- Hub of a driven wheel under a toy robot's boot. Two sit on each driven axle.
- Tyre: a rubber ring, 28 mm outside and 5 mm wide. Unstretched, its bore is 23.4 mm, with a groove 0.55 mm deep and about 1.2 mm wide round the middle.
- Axle: 2 mm steel, knurled for 4 mm where the hub sits. It ends 20.4 mm from the foot's centre plane and should not stick out.
- Inboard, a boss of the ABS gear case, about 5 mm in diameter round the axle, ends 15.15 mm from that plane. It takes side thrust from the wheel.
- Load: 1.6 N standing. Up to 35 mN m if its partner lifts off, and 150 mN m if a child holds it until the motor stalls. Falls from 0.85 m with the whole robot, 0.87 kg.
- Household floors, dust and hair.
- 400,000 a year.

The hub must pass 150 mN m through a 2 mm axle, which is 150 N at the shaft's surface. Over 4 mm of knurl this is 150 / (π x 2 x 4) = 6 MPa of shear, so a 1.95 mm bore pressed on it needs no key or screw.

The rim is 24 mm across, so the tyre is stretched by 2.6% and grips. A ridge 0.5 mm high fits the tyre's groove and keeps it from walking off when the robot turns on the spot.

Acetal is chosen because the hub's inner face rubs on the gear case: it slides on ABS with little wear. That face has 0.25 mm of play, and the outer one is flush with the axle's end.

Injection moulding asks for even walls. The hub's tube is 1.4 mm thick, the web 1.6 mm and the rim 1.5 mm, so nothing sinks and the rim stays round. Both sides are alike but for the bore's lead-in, which faces inboard to start on the axle.

The model, in build123d:

```python
"""Wheel. A ridge keeps the tyre on. Origin in the hub's middle, 17.9 mm from the foot's centre plane; +z points outboard."""

import math
from build123d import *

PIN_TIGHT = 1.95
WHEEL_WIDE = 5
HUB_D = 24


def point(axis, uv, along):
    u, v = uv
    return Vector({"x": (along, u, v), "y": (u, along, v), "z": (u, v, along)}[axis])


def outline(corners, grow=0.0):
    """A closed line through corners (u, v) or (u, v, radius), offset outward by grow."""
    if sum(a[0] * b[1] - a[1] * b[0] for a, b in zip(corners, [*corners[1:], corners[0]])) < 0:
        corners = corners[::-1]
    spots, bends, edges = [Vector(c[0], c[1]) for c in corners], [], []
    for k, corner in enumerate(corners):
        u, v = (spots[k] - spots[k - 1]).normalized(), (spots[(k + 1) % len(spots)] - spots[k]).normalized()
        turn = math.atan2(u.cross(v).Z, u.dot(v))
        tip = spots[k] + Vector(u.Y + v.Y, -u.X - v.X) * (grow / (1 + u.dot(v)))
        r = max(corner[2] + (grow if turn > 0 else -grow), 0.2) if len(corner) > 2 and corner[2] else 0
        reach = r * math.tan(abs(turn) / 2)
        bends.append((tip - u * reach, tip + (v - u).normalized() * (r / math.cos(turn / 2) - r), tip + v * reach))
    for bend, following in zip(bends, bends[1:] + bends[:1]):
        if (bend[0] - bend[2]).length > 1e-6:
            edges.append(Edge.make_three_point_arc(*bend))
        edges.append(Edge.make_line(bend[2], following[0]))
    return Wire(edges)


def turned(axis, profile, uv=(0, 0)):
    """A round body from its profile of (radius, place along the axis[, corner radius])."""
    frame = Plane(point(axis, uv, 0), x_dir=point(axis, (1, 0), 0), z_dir=point(axis, (1, 0), 0).cross(point(axis, (0, 0), 1)))
    return Solid.revolve(Face(frame * outline(profile)), 360, Axis(frame.origin, frame.y_dir))


def bore(axis, uv, mouth, end, d):
    """A straight hole with a lead-in at its mouth."""
    way = math.copysign(1, end - mouth)
    return turned(axis, [(0, mouth), (d / 2 + 0.3, mouth), (d / 2, mouth + 0.3 * way), (d / 2, end), (0, end)], uv)


r, half = HUB_D / 2, WHEEL_WIDE / 2
side = [(2.4, half), (2.5, 0.8), (r - 1.6, 0.8), (r - 1.5, half), (r - 0.3, half), (r, half - 0.3), (r, 0.6), (r + 0.5, 0.5)]
with BuildPart() as hub:
    add(turned("z", [(0, half), *side, *((u, -v) for u, v in side[::-1]), (0, -half)]))
    add(bore("z", (0, 0), -half, half, PIN_TIGHT), mode=Mode.SUBTRACT)

result = hub.part
```
